- Ties a cylinder's lug to a tilt pivot on the 22 mm steel carrier plate of a glass lifter. One web each side.
- Datum: the carrier's front face, heights from its centre. Depths are forward.
- Pivot base: a plate 12 mm thick on that face, from 4 to 100 mm high. The web crosses it.
- Two 10 mm gussets come from the lug at heights of -99 and -15 mm, 52 mm deep where they meet the web.
- Screw heads of 18 mm diameter lie in the web's line at ±148 mm.
- The carrier tilts back 11° about an axis 58 mm deep and 48 mm high. The head's beam then comes close: upright, its rear face is 38 mm deep and its underside 88 mm high, with a 12 mm corner radius.
- The cylinder pushes with 27.6 kN, 218 mm in front of the carrier.
- 40 a year, welded in place.

The push brings 27.6 × 0.218 = 6.0 kN m into the carrier, and a flat plate is weak in that direction. A web on edge is much stiffer: 15 × 60³ / 12 = 270,000 mm⁴, three times a 100 mm wide strip of the 22 mm plate.

So the web is 15 mm S355 plate, 60 mm deep from -100 to 0 mm, where the gussets meet it. Its foot runs from -133 to 133 mm and stops about 6 mm short of the screw heads. A notch 12 mm deep and 97 mm long lets it step over the pivot base with 0.5 mm of play at each end, so it can be welded to both.

Above the gussets the depth falls to 36 mm, then to 22 and 10. That slope clears the beam's rounded corner by about 5 mm when the carrier is tilted back. Laser cutting makes this outline and notch in one pass.

The part in build123d (millimetres):

```python
"""Carrier web. It stands on the carrier, and steps over the pivot base.
The carrier's front face is at X = 0; depths run toward -X, heights along Y, and the thickness along Z."""

from build123d import *

WELD_PLAY = 0.5  # between pieces that are put together for welding
SHELF_Z = 4
BASE_H = 96
BASE_T = 12
WEB_T = 15
WEB_EDGE = [(10, -133), (60, -100), (60, 0), (36, 30), (36, 66), (22, 95), (10, 133)]  # (depth, height)


def spanning(xs, ys, radius=0, mode=Mode.ADD):
    with Locations((sum(xs) / 2, sum(ys) / 2)):
        size = abs(xs[1] - xs[0]), abs(ys[1] - ys[0])
        RectangleRounded(*size, radius, mode=mode) if radius else Rectangle(*size, mode=mode)


with BuildPart() as web:
    with BuildSketch():
        Polygon(*[(-depth, z) for depth, z in [(0, WEB_EDGE[-1][1]), *WEB_EDGE[::-1], (0, WEB_EDGE[0][1])]], align=None)
        spanning((-BASE_T, 0), (SHELF_Z - WELD_PLAY, SHELF_Z + BASE_H + WELD_PLAY), mode=Mode.SUBTRACT)
    extrude(amount=WEB_T)

result = web.part
```
